The block holds the top of a vertical ball screw and carries its motor. Datum: the screw's axis and the top of the slide that the block stands on.

The slide's top face lies 38 to 51 mm behind the axis. At 44 it has M5 threads at 0 and ±23 and 3 mm dowels at ±11.5. The screw's shoulder is 10.3 below datum. On it sit two 8 x 22 x 7 angular contact bearings and a nut; from 14.7 above datum follows a 19 mm coupling, with a set screw facing right at 19.2. Four motor posts on a 50 x 30 rectangle, with 6 mm spigots and M3 screws, stand at 27. A sheet steel shield covers the screw from the front: its back lies 20 before the axis, and one M3 screw holds its top end to the block, in the middle and 7 above datum.

The carriage rises to 8 below datum. Its bay is 42 wide and ends 16 behind the axis. Two 8 mm buffers must meet its walls, 21 to 32 out. Thrust: 200 N. Yearly need: 200.

The bearings sit partly below the slide's top, where the carriage comes up. So the block, 60 x 70 x 27, has a boss of 40 x 28 that reaches 10 down into the bay with 1 mm free on each side.

It is milled from 6061 plate. Bearing seat and dowel holes are cut in one set-up, which places the screw's axis without adjustment. The 22 mm seat is 13.7 deep for 14 mm of bearings, so a cap can clamp their outer rings against a 2 mm lip. Above it a 24 mm well clears nut and coupling. A 5 mm hole from the right admits the key to the set screw.

Thrust pries the block up about its rear edge, 50 behind the axis and 6 behind the screws. Each M5 takes 200 x 50 / 6 / 3 = 560 N, well below its preload. The buffers' M3 threads are at ±25.5.

The part in CadQuery (millimetres):

```python
"""Top bearing block."""

import cadquery as cq

UP = (0, 0, 1)
DOWN = (0, 0, -1)
FRONT = (0, -1, 0)
RIGHT = (1, 0, 0)
SIDES = (-1, 1)
PITCH = {3: 0.5, 4: 0.7, 5: 0.8, 6: 1, 8: 1.25}
CLEAR = {3: 3.4, 4: 4.5, 5: 5.5, 6: 6.6, 8: 9}
CBORE = {3: 6, 4: 8, 5: 9, 8: 14}
LEAD_IN = 0.5
SLIDE_W = 60
SLIDE_Z = 879
SLIDE_H = 162
SLIDE_TOP = SLIDE_Z + SLIDE_H
TOP_BUFFERS = [(s * 25.5, 0) for s in SIDES]
SCREW_Y = -59
BLOCK_BACK, BLOCK_FRONT, BLOCK_SCREW_Y = -9, -79, -15
TOP_BLOCK_H, TOP_BLOCK_SINK, TOP_BLOCK_SCREW_X, DOWEL_X, DOWEL_D, DOWEL_L, DOWEL_PLAY = 27, 5.3, (-23, 0, 23), 11.5, 3, 12, 0.02
TOP_BEARING, BEARING_LIP_D, BEARING_LIP_T, NUT_WELL_D = (8, 22, 7), 17, 2, 24
BOSS, BOSS_R = (40, 28, 10), 8  # the pair lies in a boss under the block, which enters the carriage's bay
CAP_SCREW_X = 15.5
NIP = 0.3
BEARING_Z = SLIDE_TOP - BOSS[2] - NIP
END_BLOCK_H = 10
JOURNAL_L = 25
MOTOR_POSTS = [(sx * 25, sy * 15) for sx in SIDES for sy in SIDES]
SPIGOT_D = 6
SPIGOT_SEAT = 2.5
COUPLING_Z = BEARING_Z + JOURNAL_L
COUPLING_SCREWS = (4.5, 20.5)
KEY_HOLE = 5
SHIELD_SCREW_Z = (SLIDE_Z - END_BLOCK_H / 2, SLIDE_TOP + 7)


def at(point, way=UP):
    """A workplane whose z axis points that way."""
    return cq.Workplane(cq.Plane(origin=point, xDir=(0, 1, 0) if way[0] else (1, 0, 0), normal=way))


def mouths(body, way, origin, points=((0, 0),)):
    """Mouths of holes that open that way."""
    return body.copyWorkplane(at(origin, way)).pushPoints(list(points))


def tapped(places, size, depth):
    """A blind thread, with its core hole three pitches deeper."""
    return places.cboreHole(size - PITCH[size], size, depth, depth + 3 * PITCH[size])


def counterbored(places, size, sink, depth):
    return places.cboreHole(CLEAR[size], CBORE[size], sink, depth)


def seat(places, d, depth):
    """An H7 bore with its lead-in."""
    return places.cskHole(d, d + 2 * LEAD_IN, 90, depth)


pair, back, front, low = 2 * TOP_BEARING[2] - NIP, BLOCK_SCREW_Y - SCREW_Y, BLOCK_FRONT - SCREW_Y, -BOSS[2]

boss = at((0, 0, low)).box(*BOSS, centered=(True, True, False)).edges("|Z").fillet(BOSS_R)
piece = (
    at((0, front, 0))
    .box(SLIDE_W, BLOCK_BACK - BLOCK_FRONT, TOP_BLOCK_H, centered=(True, False, False))
    .union(boss)
)

piece = seat(mouths(piece, DOWN, (0, 0, low)), TOP_BEARING[1], pair)
piece = mouths(piece, DOWN, (0, 0, low)).hole(BEARING_LIP_D, TOP_BLOCK_H)
piece = mouths(piece, UP, (0, 0, TOP_BLOCK_H)).hole(NUT_WELL_D, TOP_BLOCK_H - low - pair - BEARING_LIP_T)

piece = tapped(mouths(piece, DOWN, (0, 0, low), [(s * CAP_SCREW_X, 0) for s in SIDES]), 4, 8)
piece = tapped(mouths(piece, DOWN, (0, 0, 0), TOP_BUFFERS), 3, 7)
piece = mouths(piece, DOWN, (0, back, 0), [(s * DOWEL_X, 0) for s in SIDES]).cboreHole(
    DOWEL_D - 0.2, DOWEL_D + DOWEL_PLAY, DOWEL_L / 2 + 1, DOWEL_L / 2 + 2
)
piece = counterbored(
    mouths(piece, UP, (0, back, TOP_BLOCK_H), [(x, 0) for x in TOP_BLOCK_SCREW_X]), 5, TOP_BLOCK_SINK, TOP_BLOCK_H
)

piece = mouths(piece, UP, (0, 0, TOP_BLOCK_H), MOTOR_POSTS).hole(SPIGOT_D, SPIGOT_SEAT)
piece = tapped(mouths(piece, UP, (0, 0, TOP_BLOCK_H), MOTOR_POSTS), 3, 10)
piece = tapped(mouths(piece, FRONT, (0, front, SHIELD_SCREW_Z[1] - SLIDE_TOP)), 3, 5)

# the key's way to the coupling's lower screw
piece = mouths(piece, RIGHT, (SLIDE_W / 2, 0, COUPLING_Z + COUPLING_SCREWS[0] - SLIDE_TOP)).hole(KEY_HOLE, SLIDE_W / 2)

result = piece
```
